Behind an opening in a robotic mower's left flank lies a socket for an accessory. The owner must be able to close the opening, and open it without tools.

Depths are from an upright reference plane that touches the flank.
- At that plane the opening is 115 mm long, 133 mm high at the rear and 120 mm at the front, with 4 mm corner radii. Its edges taper inward by 6° a side.
- The shell is 3 mm thick. It is upright for the first 106 mm from the lower edge at the rear, and 82 mm at the front. Above that it falls inward as a shoulder, 26 to 37° from the horizontal. Your part continues this surface.
- Each upright edge has a ledge inside, from 35 mm above the lower edge upward. It faces inward at 17 mm depth and stands 1.8 mm into the opening.
- Behind the middle of the lower edge the space is free to 40 mm depth.
- The part stays on against a pull of 20 N at its middle.
- The socket is watertight by itself. Sun and rain act on the outside.

30,000 a year are planned.

The cover is a 3 mm piece of the same curved skin, wrapped over the shoulder, with a gap of 0.25 mm all round. The tapered edges centre it as it goes in. Moulded ASA needs no paint in the sun.

It holds by two springy arms, one at each upright edge, 43 mm above the lower edge. They are about 1.7 mm thick and 12 and 14 mm long, with a barb 0.7 mm under each ledge. Snapping in strains the shorter one's root by about 1.3%, which ASA bears many times.

Bending the arms free takes some 11 and 7 N. Through the barbs' 45° slope and friction that becomes about 20 and 13 N of pull. A pull at the middle loads both alike and frees the weaker one at some 26 N, so the cover stays on at 20 N, and a hand that has hold of it can still pull it off.

The hand finds its hold in a notch in the middle of the lower edge, 25 mm long, 18 mm high and right through the skin, so that a finger can reach behind it and pull. A groove along the edge would leave the skin whole, but could be only some 1.4 mm deep. With walls that open outward by 10° and a friction of 0.3, a fingernail pressed against the wall with 100 N would pull with just 12 N, less than half of the 26 N that frees the cover. Rain can enter by the notch, which the socket bears, as it is watertight by itself. The edge is notched over each barb, so the mould can form the barb with a plain opening stroke instead of a slide.

CAD program (FreeCAD, mm):

```python
"""Port cover, drawn in its place on the mower: x forward, y to the left, z up. The reference plane is y = 232, and the opening's lower edge lies at z = 147."""

import math
import FreeCAD as App
import Part
from FreeCAD import Vector

CROWN_Z, CROWN_X, CROWN_ALONG, CROWN_ACROSS = 310, -140, 3200, 1400
SHELL_WALL = 3
LID_T = 2.8
FOOT_Z = 136
NOSE_STATIONS = [
    (557, 0, 546, 0, 177, 510, 0, 197),
    (555, 48, 544, 46, 177, 509, 42, 197),
    (548, 92, 536, 90, 179, 501, 76, 199),
    (533, 128, 521, 127, 183, 482, 106, 208),
    (515, 156, 503, 154, 187, 459, 134, 225),
]
TAIL_STATIONS = [
    (22, 176, 22, 171, 268, 34, 140, None),
    (-48, 137, -46, 132, 275, -24, 118, None),
    (-85, 100, -81, 97, 280, -57, 86, None),
    (-97, 48, -92, 47, 281, -69, 44, None),
    (-99, 0, -94, 0, 282, -71, 0, None),
]
LEFT_STATIONS = [
    (490, 184, 479, 183, 192, 437, 165, None),
    (448, 217, 438, 213, 201, 402, 174, None),
    (388, 231, 380, 227, 208, 360, 177, None),
    (322, 232, 319, 229, 216, 310, 178, None),
    (272, 232, 272, 229, 231, 266, 177, None),
    (215, 232, 215, 229, 244, 212, 173, None),
    (158, 230, 158, 225, 254, 155, 165, None),
    (93, 207, 93, 202, 261, 97, 154, None),
]
PORT = [(165, 147), (280, 147), (280, 267), (165, 280)]
PORT_Y = 232
PORT_TAPER = 6
PORT_HOOK_Z, PORT_HOOK_ROOTS, PORT_HOOK_DRAFT, PORT_CATCH_Y = 190, (227, 229), 0.7, 215


def slope(degrees):
    return math.tan(math.radians(degrees))


def rect(x0, x1, z0, z1):
    return [(x0, z0), (x1, z0), (x1, z1), (x0, z1)]


def centred(x, z, length, width):
    return rect(x - length / 2, x + length / 2, z - width / 2, z + width / 2)


def outline(points, radius, inset, y):
    """A convex polygon of x, z points with round corners, moved inward by inset."""
    corners = [Vector(x, y, z) for x, z in points]
    r = max(radius - inset, 0.4)
    arcs = []
    for before, here, after in zip(corners[-1:] + corners, corners, corners[1:] + corners[:1]):
        come, go = (here - before).normalize(), (after - here).normalize()
        here = here + Vector(-come.z - go.z, 0, come.x + go.x) * (inset / (1 + come.dot(go)))
        half = math.acos(max(-1, min(1, come.dot(go)))) / 2
        middle = here + (go - come).normalize() * (r * (1 / math.cos(half) - 1))
        arcs.append((here - come * (r * math.tan(half)), middle, here + go * (r * math.tan(half))))
    edges = []
    for (start, middle, end), following in zip(arcs, arcs[1:] + arcs[:1]):
        edges.append(Part.Arc(start, middle, end).toShape())
        edges.append(Part.LineSegment(end, following[0]).toShape())
    return Part.Wire(edges)


def prism(points, radius, y0, y1, draft, inset=0):
    """The outline at y0, leaning in by the draft toward y1."""
    end_inset = inset + abs(y1 - y0) * slope(draft)
    return Part.makeLoft([outline(points, radius, inset, y0), outline(points, radius, end_inset, y1)], True, True)


def hook_block(x, length, width, y, y0, y1):
    """A block from y0 to y1 at a hook, length by width at y and wider outward by the hook's draft."""
    a, b = [(v - y) * slope(PORT_HOOK_DRAFT) for v in (y0, y1)]
    dx, dz, z = length / 2, width / 2, PORT_HOOK_Z
    return Part.makeWedge(
        x - dx - a, y0, z - dz - a, z - dz - b, x - dx - b,
        x + dx + a, y1, z + dz + a, z + dz + b, x + dx + b,
    )


def crown_z(x, y):
    return CROWN_Z - (x - CROWN_X) ** 2 / (2 * CROWN_ALONG) - y**2 / (2 * CROWN_ACROSS)


def flank(points, steps):
    """A curve from the nose to the tail that crosses the centre line squarely at both."""
    curve = Part.BSplineCurve()
    curve.interpolate(Points=points, Parameters=steps, InitialTangent=Vector(0, 1, 0), FinalTangent=Vector(0, -1, 0))
    return curve.toShape()


def paces(points):
    steps = [0.0]
    for a, b in zip(points, points[1:]):
        steps.append(steps[-1] + (b - a).Length)
    return steps


def hull(inset):
    """The left half of the mower's shell, ruled between its foot, shoulder crease and top edge."""
    rows = NOSE_STATIONS + LEFT_STATIONS + TAIL_STATIONS
    feet = [Vector(r[0], r[1], FOOT_Z) for r in rows]
    creases = [Vector(r[2], r[3], r[4]) for r in rows]
    edges = [Vector(r[5], r[6], r[7] or crown_z(r[5], r[6]) - LID_T) for r in rows]
    tops = [edge + (edge - crease).normalize() * 5 for crease, edge in zip(creases, edges)]
    steps = paces(creases)
    ways = []
    for loop in (feet, creases, tops):
        curve = flank(loop, steps)
        ways.append([curve.tangentAt(step) for step in steps])
    sections = []
    for foot, crease, top, foot_way, crease_way, top_way in zip(feet, creases, tops, *ways):
        out = Vector(foot_way.y, -foot_way.x, 0).normalize()
        wall = crease_way.cross(crease - foot).normalize()
        shoulder = crease_way.cross(top - crease).normalize()
        foot = foot - out * inset
        top = top - top_way.cross(top - crease).normalize() * inset
        crease = crease - (wall + shoulder) * (inset / (1 + wall.dot(shoulder)))
        sections.append((foot, crease, top, Vector(top.x, top.y, 330 - inset)))
    loops = [list(loop) for loop in zip(*sections)]
    curves = [flank(loop, steps) for loop in loops]
    faces = [Part.makeRuledSurface(a, b) for a, b in zip(curves, curves[1:])]
    for k in (0, -1):
        closing = Part.LineSegment(loops[k][-1], loops[k][0]).toShape()
        faces.append(Part.Face(Part.Wire([curves[k], closing])))
    nose, tail = list(sections[0]), list(sections[-1])
    faces.append(Part.Face(Part.makePolygon(nose + tail[::-1] + nose[:1])))
    shell = Part.Compound(faces)
    shell.sewShape()
    return Part.makeSolid(shell)


(rear, bottom), (front, _) = PORT[:2]
port = prism(PORT, 4, PORT_Y + 6, 168, PORT_TAPER, 0.25 - 0.6).common(hull(0))
port = port.cut(hull(SHELL_WALL))

for x, out, root in zip((rear, front), (-1, 1), PORT_HOOK_ROOTS):  # hooks
    # The edge is open over each barb
    port = port.cut(hook_block(x, 4, 11, PORT_CATCH_Y, PORT_CATCH_Y, 240))
    arm = [(-2 - v * slope(PORT_HOOK_DRAFT), v) for v in (root - PORT_CATCH_Y, 0.15)]
    profile = [(-3.9, root - PORT_CATCH_Y), *arm, (-1.1, -0.75), (-1.1, -1.2), (-2.5, -4.5), (-3.4, -4.5)]
    points = [Vector(x + out * u, PORT_CATCH_Y + v, PORT_HOOK_Z - 6) for u, v in profile]
    hook = Part.Face(Part.makePolygon(points + points[:1])).extrude(Vector(0, 0, 12))
    taper = hook_block(x, 20, 10, PORT_Y, PORT_CATCH_Y - 6, PORT_Y)
    port = port.fuse(hook.common(taper)).removeSplitter()

# finger notch, 18 high and right through the skin
port = port.cut(prism(centred((rear + front) / 2, bottom + 4, 25, 28), 5, PORT_Y + 2, PORT_Y - 6, -1))
port = port.removeSplitter()

result = max(port.Solids, key=lambda solid: solid.Volume)
Part.show(result)
```
